Hollow motor shaft for a robot joint, driving a strain wave gear. Heights run from the front bearing's front face, positive rearward.

- Wave generator: pressed on, bore 27.96 mm, −21.5 to −6.5. Seal lip: 28 mm, −6 to −2.
- Bearings 30 × 42 × 7 mm at 0 and 47.7. They take 270 N of thrust, forward at the first and rearward at the second.
- Magnet ring: bore 72 mm, 9 to 34.
- Slipping brake: a 6.6 mm stack of rings, bore 66 mm, from 37.7. One ring must turn with the shaft, by flats 63.2 mm apart. A 76 mm cover ring closes the stack with six M3 screws on a 46 mm circle.
- End shield: bore 78 mm, 44.2 to 47.7.
- Encoder ring: bore 28.04 mm, 56.2 to 58.7.
- A 20 mm tube turns inside.
- 6.2 N m peak, 2,000 rpm, frequent reversals. 600 a year.

Bearings, a seal and a press fit all run on this shaft, so it is turned from 42CrMo4 and ground at its seats.

Both ends step down: 28 mm at the nose, 30 mm at the bearings, 28 mm at the tail. No bearing is pressed over another ring's seat. The 22 mm bore clears the inner tube by 1 mm a side and leaves a 3 mm wall at the nose, where 6.2 N m makes only about 2 N/mm² of shear.

Shoulders of 33 mm behind the front bearing and before the rear one take the thrust. The magnet ring is bonded on a 71.94 mm drum against a 76 mm collar. That collar's rear face carries the brake stack, on a 65.8 mm pilot with two flats 63 mm apart. The pilot's end face sets the stack's 6.6 mm height.

Six 12 mm holes through the drum take out about 180 g, which helps each reversal.

The model, in build123d:

```python
"""Large rotor shaft. z runs rearward from the joint's output face, so that the front bearing's front face, the brief's zero, is z = 70."""

import math
from dataclasses import dataclass
from build123d import *

SPIGOT_FIT = 0.1
PRESS_FIT = 0.011
BOND_GAP = 0.06
LEAD_IN, EDGE = 0.5, 0.3  # chamfers
PITCH = {2: 0.4, 2.5: 0.45, 3: 0.5, 4: 0.7, 5: 0.8, 6: 1, 8: 1.25, 10: 1.5, 12: 1.75, 16: 2, 20: 2.5}
STANDOFF, BOARD = 8, 1.6
TRACK = 2.5
TRACK_RISE = (0.5, 4)
LINING = 0.8
CLUTCH_PLATE = 1
WAVE_SPRING = 2
SEAL_ROOM, SHIM, END_PLAY = 2, 0.5, 0.05  # between lip seal and front bearing; the shim that is picked for each rotor, and the play that it leaves


@dataclass(frozen=True)
class Screws:
    """A ring of screws."""
    count: int
    thread: float
    length: float
    circle: float = 0
    start: float = 0


@dataclass(frozen=True)
class Size:
    """One size of joint. Its axis is z: the output face is z = 0, the cap lies above, and the branch points to +x."""
    name: str
    d: float  # across the seams
    height: float  # from the output face to the branch's axis
    branch: float  # from the joint's axis to the branch's face
    wall: float
    cut: tuple  # the cap's seam: under the branch's axis on the far side, and off the joint's axis on the branch
    cap_end: tuple  # the cap's end face: off the joint's axis, over the branch's axis, tilt, radius
    cap_screws: tuple  # along and across the seam, thread, length
    socket: tuple  # bore, depth, the spigot's wall
    band: tuple  # land, width, depth
    socket_screws: Screws
    output_bearing: tuple  # outside, raceway, the outer race's front and width, the inner race's front and back
    neck: float
    housing_screws: Screws
    case_flange: float
    case_screws: Screws
    output_screws: Screws
    flange_floor: float
    pilot: float
    gear: tuple  # size, circular spline's outside and width, cup's length, boss's outside, bore and height, the spline's pilot and its height
    spline_screws: Screws
    spline_seat: float
    skirt_screw: float  # its length
    cup_screws: Screws
    motor: tuple  # outside, stack, length over the windings, stator's bore, rotor's bore, bare rim, slots
    floor: float  # of the stator carrier
    bearing: tuple  # name, bore, outside, width: at the rotor shaft's nose, which takes the wave generator's pull into the cup
    rear: tuple  # the same at its tail, which takes its push when the load drives the motor
    steady: tuple  # the same, inside the wave generator
    seal: tuple  # the rotor shaft's nose, and the seal's outside and width
    shaft_bore: float
    tube_bore: float
    brake: tuple  # the ring's thickness, bore and tip, and the pin's radius
    solenoid: tuple  # pin, thread and body
    clutch: tuple  # across the flats of the brake ring's pilot; the spring's strip, waves, free height and working force
    brake_screws: Screws
    shield: float
    encoder: float
    readers: tuple  # the motor's and the output's read head: its angle; x and y of its socket's mouth, and the way that looks; how far to the side the lead comes up
    board: tuple  # outside, hole, circle of the stand-offs, foot and width of the solenoid's notch, foot of the leads', and x, y and radius of the notches for the cap's bosses
    plugs: tuple  # the mouths' radii for CAN from the centre and to the branch, and x and y of the brake's upright socket
    terminals: tuple  # x and y of 48 V, with 0 V mirrored; x, y and pitch of the motor's three
    heat_block: tuple  # y of its middle, length, width, and the span of its screws
    wires: tuple  # diameter of a bus wire in the hollow shaft and in the branch, and of a motor lead
    rating: tuple  # rated and peak torque and speed of the joint, and the brake's slip torque
    winding: tuple  # the motor's continuous torque and current, its peak torque and current, and its speed
    grams: tuple  # outer and inner race, circular spline, flexspline, wave generator, wound stack, end windings, rotor

    @property
    def r(self):
        return self.d / 2

    @property
    def sleeve(self):  # outside of gear case and stator carrier
        return self.neck - 0.5

    @property
    def seat(self):  # the housing's bore for the output bearing
        return self.output_bearing[0] + SPIGOT_FIT

    @property
    def race_middle(self):
        return self.output_bearing[2] + self.output_bearing[3] / 2

    @property
    def race_back(self):
        return self.output_bearing[2] + self.output_bearing[3]

    @property
    def shoulder(self):  # where the cartridge seats in the housing
        return self.race_back + self.case_flange

    @property
    def spline_back(self):
        return self.output_bearing[5] + self.gear[3]

    @property
    def spline_front(self):
        return self.spline_back - self.gear[2]

    @property
    def front_bearing(self):  # its front face
        return self.spline_back + self.seal[2] + SEAL_ROOM

    @property
    def thrust_seat(self):  # the carrier's shoulder under the front bearing's shim
        return self.front_bearing - END_PLAY - SHIM

    @property
    def stack_front(self):
        return self.spline_back + self.floor + 0.5 + (self.motor[2] - self.motor[1]) / 2

    @property
    def brake_front(self):
        return self.spline_back + self.floor + self.motor[2] + 1.5

    @property
    def clutch_seat(self):  # the rotor shaft's shoulder under the brake's spring
        return self.brake_front - LINING - CLUTCH_PLATE - WAVE_SPRING

    @property
    def preload_seat(self):
        return self.brake_front + self.brake[0] + LINING

    @property
    def shield_front(self):
        return self.brake_front + self.brake[0] + 0.7

    @property
    def shield_back(self):
        return self.shield_front + self.shield

    @property
    def rear_bearing(self):  # its front face
        return self.shield_back - 1 - self.rear[3]

    @property
    def motor_track(self):
        return self.shield_back + TRACK_RISE[0]

    @property
    def output_track(self):
        return self.shield_back + TRACK_RISE[1]

    @property
    def collar(self):  # of the rotor shaft, behind the magnet ring
        return self.motor[4] + 4

    @property
    def tail(self):  # of the rotor shaft, in the encoder's ring
        return self.rear[1] - 2

    @property
    def board_top(self):
        return self.shield_back + STANDOFF + BOARD


ARM_BOARD = {"board": (84, 17, 74, (25, 18), 39.5, (27, 34, 10)), "plugs": (15, 27, (16, 23.5)), "terminals": ((24, 9), (-1, -14.5, 12.5)), "heat_block": (-30.5, 36, 15, 28),
             "readers": ((58, (10.7, 38, 90), -4), (170, (-38, -6, 180), -11))}
LARGE = Size("Large", d=152, height=90, branch=97, wall=5.5, cut=(57, 57), cap_end=(19, 70, 18, 57), cap_screws=(64, 43, 3, 8),
             socket=(138, 14, 10.5), band=(1.1, 10.6, 0.7), socket_screws=Screws(16, 4, 12),
             output_bearing=(142, 112, 6, 18, 2, 26), neck=122, housing_screws=Screws(12, 5, 35, 132), case_flange=7.5, case_screws=Screws(3, 3, 25, 132, 15),
             output_screws=Screws(12, 6, 16, 90), flange_floor=7, pilot=70,
             gear=(32, 110, 14, 38, 52, 26, 5, 90, 3), spline_screws=Screws(12, 5, 25, 100), spline_seat=14, skirt_screw=12, cup_screws=Screws(8, 8, 16, 40),
             motor=(115, 25, 38, 87, 72, 2.8, 24), floor=8, bearing=("6806", 30, 42, 7), rear=("6806", 30, 42, 7), steady=("6804", 20, 32, 7), seal=(28, 35, 4), shaft_bore=22, tube_bore=17,
             brake=(2, 66, 100, 46), solenoid=(6, 10, 16), clutch=(63, 0.7, 4, 4.7, 170), brake_screws=Screws(6, 3, 6, 46, 30), shield=11.5, encoder=42,
             **ARM_BOARD, wires=(3.2, 3.2, 2.6), rating=(178, 433, 120, 3.6), winding=(4.3, 23, 6.2, 33, 2000), grams=(790, 1560, 500, 140, 280, 640, 280, 367))
FLIP = Rot(180, 0, 0)


def sin(angle):
    return math.sin(math.radians(angle))


def cos(angle):
    return math.cos(math.radians(angle))


def polar(radius, angle, z=0):
    return (radius * cos(angle), radius * sin(angle), z)


def circle_of(screws, z, flip=False):
    """Places on a bolt circle, looking up, or down if flipped."""
    turn = FLIP if flip else Location()
    return [Pos(polar(screws.circle / 2, screws.start + 360 * k / screws.count, z)) * turn for k in range(screws.count)]


def outline(corners):
    """Radius and height of each point of a turned section, from corners (diameter, z) or (diameter, z, chamfer)."""
    points, plain = [], [(c[0] / 2, c[1]) for c in corners]
    for k, corner in enumerate(corners):
        if len(corner) == 2:
            points.append(plain[k])
            continue
        for other in (plain[k - 1], plain[(k + 1) % len(plain)]):
            share = corner[2] / math.dist(plain[k], other)
            points.append(tuple(a + (b - a) * share for a, b in zip(plain[k], other)))
    return points


def section(corners, place=Location()):
    """A turned section as a face, ready to revolve about z."""
    return Face(Wire.make_polygon([(place * Pos(r, 0, z)).position for r, z in outline(corners)]))


def turned(corners, place=Location()):
    """A solid of revolution about the z axis of that place."""
    return Solid.revolve(section(corners), 360, Axis.Z).moved(place)


@dataclass(frozen=True)
class Holes:
    """Like holes. Each place lies at a hole's mouth and looks out of the metal. A tapped hole is drawn at the thread's outside."""
    places: list
    d: float
    depth: float
    kind: str = "drill"  # or "tap", "ream"
    through: bool = True
    sink: float = 0  # diameter of a countersink
    bore: tuple = ()  # diameter and depth of a counterbore or spot face
    pitch: float = 0  # of a fine thread
    above: float = 0  # how far the mouth is cleared

    @property
    def lead(self):
        return self.pitch or PITCH[self.d]

    @property
    def drilled(self):
        """Diameter and depth that the drill leaves."""
        if self.kind == "tap":
            return round(round((self.d - self.lead) / 0.05) * 0.05, 2), self.depth + (0 if self.through else 2 * self.lead)
        return (self.d - 0.2, self.depth + (0 if self.through else 1)) if self.kind == "ream" else (self.d, self.depth)


def drill(*patterns):
    """Cuts patterns of holes from the part that is being built."""
    for holes in patterns:
        mouth = [(holes.d, holes.above)]
        if holes.sink:
            mouth = [(holes.sink + 2, 1), (holes.sink, 0), (holes.d, (holes.d - holes.sink) / 2)]
        if holes.bore:
            mouth = [(holes.bore[0], holes.above), (holes.bore[0], -holes.bore[1]), (holes.d, -holes.bore[1])]
        core, deep = holes.drilled
        tip = [(0, -deep)] if holes.through else [(core, -holes.depth), (core, -deep), (0, -deep - 0.18 * core)]
        corners = list(dict.fromkeys([(0, mouth[0][1]), *mouth, (holes.d, -holes.depth), *tip]))
        add([turned(corners, place) for place in holes.places], mode=Mode.SUBTRACT)


def shaft_nose(j):
    return j.spline_front - 1.5


def rotor_shaft_section(j):
    """Nose and tail are stepped down, so that each bearing is pressed over its own seat only."""
    nose, journal, shoulder, drum, pilot = j.seal[0], j.bearing[1] + PRESS_FIT, j.bearing[1] + 3, j.motor[4] - BOND_GAP, j.brake[1] - 0.2
    front, seat, face, stack_back, end = shaft_nose(j), j.front_bearing + j.bearing[3], j.stack_front + 1.5, j.stack_front + j.motor[1], j.motor_track + TRACK
    return [(j.shaft_bore, front, EDGE), (nose, front, LEAD_IN), (nose, j.front_bearing - 1), (journal, j.front_bearing - 1, EDGE), (journal, seat), (shoulder, seat), (shoulder, face),
            (drum, face, LEAD_IN), (drum, stack_back), (j.collar, stack_back), (j.collar, j.clutch_seat), (pilot, j.clutch_seat), (pilot, j.preload_seat, EDGE), (shoulder, j.preload_seat),
            (shoulder, j.rear_bearing), (journal, j.rear_bearing), (journal, j.motor_track, EDGE), (j.tail, j.motor_track), (j.tail, end, 0.2), (j.shaft_bore, end, 0.2)]


def rotor_shaft_holes(j):
    s, face = j.brake_screws, j.preload_seat
    patterns = [Holes(circle_of(s, face), s.thread, s.length - CLUTCH_PLATE + 1.5 * PITCH[s.thread], "tap", through=False)]
    if j is LARGE:  # lightening holes
        patterns.append(Holes(circle_of(Screws(6, 0, 0, 51), face), 12, face - j.stack_front - 1.5))
    return patterns


j = LARGE

with BuildPart() as shaft:
    revolve(section(rotor_shaft_section(j)), Axis.Z)
    with Locations(*[Rot(0, 0, angle) * Pos(0, j.clutch[0] / 2, j.clutch_seat) for angle in (0, 180)]):  # flats for the pressure ring
        Box(j.collar, j.collar, j.shield_back, align=(Align.CENTER, Align.MIN, Align.MIN), mode=Mode.SUBTRACT)
    drill(*rotor_shaft_holes(j))

result = shaft.part
```
